- Keeps dust and splashes out of a belt drive in a robot's elbow (IP54); 1,500 a year.
- It lies between a cast rim and a flat aluminium cover, 7.9 mm thick.
- Datum: the large pulley's axis. The rim's outside is the band round two circles, radius 84 at the datum and radius 57 at 114.35 mm to the side. The rim is 9 mm wide.
- Eight M4 screws pass: five at radius 79.5 about the datum (85, 135, 180, 225 and 275° from the line to the second circle) and three at radius 52.5 about the second circle (75, 0 and -75°).
- The screws are up to 124 mm apart.
- The cover comes off for belt changes and should seal again.
- Some grease mist inside.

The screws sit so near the rim's outside that a closed hole would leave a strip of 84 - 79.5 - 2.25 = 2.25 mm, which tears when the gasket is handled. I open each hole to the outside instead, as a slot 4.5 mm wide. The seal then runs inside the screws, where 3.25 mm of rubber remains at the narrowest place, 2.25 of it on the rim, and no screw hole leads into the room.

The ring is 10 mm wide and so stands 1 mm over the rim's inner edge.

Soft NBR stands grease. At 1.5 mm thick, squeezed to 1.2, it takes up small unevenness between the widely spaced screws. A steel-rule die cuts outline, window and slots in one stroke from sheet, with no mould to pay for.

The model, in CadQuery:

```python
"""Gear gasket."""

import math
import cadquery as cq

M4_CLEARANCE = 4.5


def polar(r, angle, about=(0, 0)):
    return about[0] + r * math.cos(math.radians(angle)), about[1] + r * math.sin(math.radians(angle))


BELT_PITCH = 3
BELT_TEETH = 150
MOTOR_TEETH, WHEEL_TEETH = 56, 90  # teeth of the two pulleys
RADII = [n * BELT_PITCH / math.tau for n in (MOTOR_TEETH, WHEEL_TEETH)]
BELT_FREE = (BELT_TEETH - (MOTOR_TEETH + WHEEL_TEETH) / 2) * BELT_PITCH
BELT_SPAN = (BELT_FREE + math.sqrt(BELT_FREE**2 - 8 * (RADII[0] - RADII[1])**2)) / 4

BARREL_D = 166
J4_MOTOR = (80, BELT_SPAN)
GEAR_CASE = [(0, 0, BARREL_D / 2 + 1), (J4_MOTOR[1], 0, 57)]  # x, y, radius; the origin is the large pulley's axis
CASE_RIM = 9
CASE_NOTCHES = [(*polar(BARREL_D / 2 - 3.5, a), a) for a in (85, 135, 180, 225, 275)] + [(*polar(52.5, a, (J4_MOTOR[1], 0)), a) for a in (75, 0, -75)]  # x, y, the way out
NOTCH_L = 14

GASKET_T = 1.5


def case_plate(inset=0):
    """A plate inside a band laid round the two circles of the gear case."""
    (x, y, r), (u, v, s) = GEAR_CASE
    side = math.degrees(math.acos((r - s) / (u - x)))
    r, s = r - inset, s - inset
    return (
        cq.Workplane("XY")
        .moveTo(*polar(r, side, (x, y)))
        .threePointArc((x - r, y), polar(r, -side, (x, y)))
        .lineTo(*polar(s, -side, (u, v)))
        .threePointArc((u + s, v), polar(s, side, (u, v)))
        .close()
        .extrude(GASKET_T)
    )


def make_gear_gasket():
    gasket = case_plate().cut(case_plate(CASE_RIM + 1))
    # Slots from screws to the gasket's edge, so that it seals inside them.
    for x, y, way in CASE_NOTCHES:
        notch = (
            cq.Workplane("XY")
            .center(*polar(NOTCH_L / 2, way, (x, y)))
            .slot2D(NOTCH_L + M4_CLEARANCE, M4_CLEARANCE, way)
            .extrude(GASKET_T)
        )
        gasket = gasket.cut(notch)
    return gasket


result = make_gear_gasket()
```
